We need a gear that passes drive from a motor pinion down to a track wheel in a small toy, 20 a year. Measure heights from the frame's pad that the gear runs against.

The pinion has 15 teeth and sits 13.5 mm above your axis, with its teeth from 0.5 to 6.5 high. The wheel gear has 25 teeth and sits 18.5 mm below, from 0.3 to 6.3. Both are module 1, 20 degrees. The axle is an M3 pan-head screw, its head 5.6 across and 2.4 high, standing in the pad. The body's wall passes 8.7 above the pad.

At a stall the pinion's tooth pushes with 8 N. Normal speed is up to 181 rpm, both ways, dry and indoors.

Centre distances of 13.5 and 18.5 mm at module 1 leave only one tooth count: 12.

The gear is 6 mm wide. With 0.3 mm of play on each side and a 2.4 mm screw head on top, the stack would reach 9.0 mm and hit the wall at 8.7. A recess 7 mm wide and 2.1 mm deep sinks the head, which then ends at 6.9. The bore still has 3.9 mm of length.

Both ends of the teeth are bevelled by 1.4 mm. Tips are 0.8 mm high. Teeth are thinned for 0.35 mm of backlash per mesh, which takes up the print's errors.

At the root a tooth is 1.25 mm thick: 8 N × 2.05 mm × 6 / (6 × 1.25²) = 10.5 MPa, low for PLA. It is printed flat and solid in fine layers, and the bore is drilled to 3.1 mm to run on the screw.

The part in CadQuery (millimetres):

```python
"""Idler. Its inner face is z = 0 and runs 0.3 above the pad; the recess for the screw's head is on top."""

import math
import cadquery as cq


def polar(r, angle, origin=(0, 0)):
    return origin[0] + r * math.cos(math.radians(angle)), origin[1] + r * math.sin(math.radians(angle))


M3_RUN = 3.1
MODULE, PRESSURE_ANGLE, BACKLASH = 1, 20, 0.35
IDLER_TEETH = 12
IDLER_TIP = 0.8
GEAR_W = 6
TOOTH_BEVEL = 1.4
IDLER_RECESS = 2.1
RECESS_D = 7


def gear_outline(teeth, module=MODULE, backlash=BACKLASH, addendum=1):
    """Involute teeth, the first of them on +x."""
    pitch = module * teeth / 2
    base, root, tip = pitch * math.cos(math.radians(PRESSURE_ANGLE)), pitch - 1.25 * module, pitch + addendum * module
    foot = max(base, root + 0.1 * module)

    def involute(r):
        angle = math.acos(min(base / r, 1))
        return math.tan(angle) - angle

    def half(r):
        return math.degrees((math.pi * module - backlash) / (4 * pitch) + involute(pitch) - involute(r))

    outline = cq.Workplane("XY").moveTo(*polar(root, -half(foot)))
    for k in range(teeth):
        a, b = 360 * k / teeth, 360 * (k + 1) / teeth
        outline = (
            outline
            .lineTo(*polar(foot, a - half(foot)))
            .threePointArc(polar(pitch, a - half(pitch)), polar(tip, a - half(tip)))
            .threePointArc(polar(tip, a), polar(tip, a + half(tip)))
            .threePointArc(polar(pitch, a + half(pitch)), polar(foot, a + half(foot)))
            .lineTo(*polar(root, a + half(foot)))
            .threePointArc(polar(root, (a + b) / 2), polar(root, b - half(foot)))
        )
    return outline.close()


def gear_blank(teeth, addendum=1):
    """A gear on z = 0 with both ends of its teeth bevelled."""
    tip = MODULE * (teeth / 2 + addendum)
    over = 0.1
    rim = [(tip - TOOTH_BEVEL, 0), (tip + over, TOOTH_BEVEL + over), (tip + over, GEAR_W - TOOTH_BEVEL - over)]
    rim += [(tip - TOOTH_BEVEL, GEAR_W)]
    envelope = (
        cq.Workplane("XZ")
        .polyline([(0, 0), *rim, (0, GEAR_W)])
        .close()
        .revolve(360, (0, 0, 0), (0, 1, 0))
    )
    return gear_outline(teeth, addendum=addendum).extrude(GEAR_W).intersect(envelope)


teeth = IDLER_TEETH
addendum = IDLER_TIP
recess = IDLER_RECESS

gear = (
    gear_blank(teeth, addendum=addendum)
    .faces(">Z")
    .workplane(origin=(0, 0, GEAR_W))
    .cboreHole(M3_RUN, RECESS_D, recess)
)

result = gear
```
